Needed: the lower support of an upright lead screw that lifts a printer's bed. 400 a year, in a dry electrics bay. Datum: the screw's axis, at the upper face of its lower bearing.

- Bearing: 625 (5 × 16 × 5). The outer ring must be held firmly and carried from below; the screw's 5 mm journal reaches 7 mm below the datum and turns.
- Fixing: the back of an upright 10 mm plate, 23 mm in front of the axis, with two 4.5 mm holes at x ±10, 6 mm below the datum.
- Load: 62 N downwards in normal lifting, 390 N if the drive stalls.
- Room below: 14 mm to the floor, but 12 mm within 3 mm of the plate, where a base sheet ends.
- Room behind: 24 mm from the axis to a power supply. Above: 7 mm to the nut's screws at the bottom of the travel.

The load hangs 23 mm off a plate, so the foot is a solid bracket, milled from a block of 6061-T6. It is 32 mm wide and 12 mm high, which is all the height that the base sheet leaves. The far end is a half circle of 16 mm radius round the bearing, with 8 mm of wall and 8 mm free to the power supply.

The bearing drops into a 15.99 mm seat, 5 mm deep, which grips the outer ring. A 13 mm hole below leaves a shoulder that carries this ring only, so the journal turns free. A small lead-in starts the bearing straight.

Two M4 threads enter the root from the plate's side, 11 mm deep. In a stall the foot pries about its lower edge, 6 mm below the screws: 390 N × 23 / 6 / 2 = 750 N each, which M4 at 10 mm engagement carries.

The model, in build123d:

```python
"""Screw foot."""

from build123d import *

PLATE_T = 10
BLOCK_H = 13
BEARING_D, BEARING_W, BEARING_SEAT = 16, 5, 15.99
Z_CARRIAGE_Y, Z_CARRIAGE = 284, (120, 8, 44)
Z_PLATE_Y = Z_CARRIAGE_Y + Z_CARRIAGE[1] + BLOCK_H
Z_SCREW_Y = 338
SCREW_FOOT, SCREW_FOOT_TOP, SCREW_FOOT_PITCH = (32, 12), 66, 20
PY = (0, 1, 0)
NZ = (0, 0, -1)
BASE = (Align.CENTER, Align.CENTER, Align.MIN)
PITCH = {2: 0.4, 2.5: 0.45, 3: 0.5, 4: 0.7, 5: 0.8, 6: 1, 8: 1.25}  # ISO metric coarse


def facing(point, way, x=None):
    return Plane(point, x_dir=x, z_dir=way).location


def patch(x0, x1, y0, y1, r=0, mode=Mode.ADD):
    with Locations(((x0 + x1) / 2, (y0 + y1) / 2)):
        RectangleRounded(x1 - x0, y1 - y0, r, mode=mode) if r else Rectangle(x1 - x0, y1 - y0, mode=mode)


def boss(d, length, way, *points, mode=Mode.ADD):
    with Locations(*[facing(p, way) for p in points]):
        Cylinder(d / 2, length, align=BASE, mode=mode)


def hole(d, depth, way, *points):
    boss(d, depth, way, *points, mode=Mode.SUBTRACT)


def tapped(d, depth, way, *points):
    """A blind thread, drilled two and a half pitches deeper."""
    hole(d, depth, way, *points)
    hole(d - PITCH[d], depth + 2.5 * PITCH[d], way, *points)


def mouth(d, wide, way, *points):
    """A countersink or lead-in of 90 degrees."""
    with Locations(*[facing(p, way) for p in points]):
        Cone(wide / 2, d / 2, (wide - d) / 2, align=BASE, mode=Mode.SUBTRACT)


def bearing_seat(depth, way, point):
    """N7 seat for a 625 bearing, with a shoulder for its outer ring."""
    hole(BEARING_SEAT, BEARING_W, way, point)
    hole(BEARING_D - 3, depth, way, point)
    mouth(BEARING_SEAT, BEARING_D + 0.8, way, point)


FOOT_SCREWS = [(s * SCREW_FOOT_PITCH / 2, SCREW_FOOT_TOP - SCREW_FOOT[1] / 2) for s in (-1, 1)]
Z_PLATE_BACK = Z_PLATE_Y + PLATE_T

wide, high = SCREW_FOOT
root = Z_PLATE_BACK - Z_SCREW_Y
with BuildPart() as foot:
    with BuildSketch():
        patch(-wide / 2, wide / 2, root, 0)
        Circle(wide / 2)
    extrude(amount=-high)
    bearing_seat(high, NZ, (0, 0, 0))
    tapped(4, 11, PY, *[(x, root, z - SCREW_FOOT_TOP) for x, z in FOOT_SCREWS])

result = foot.part
```
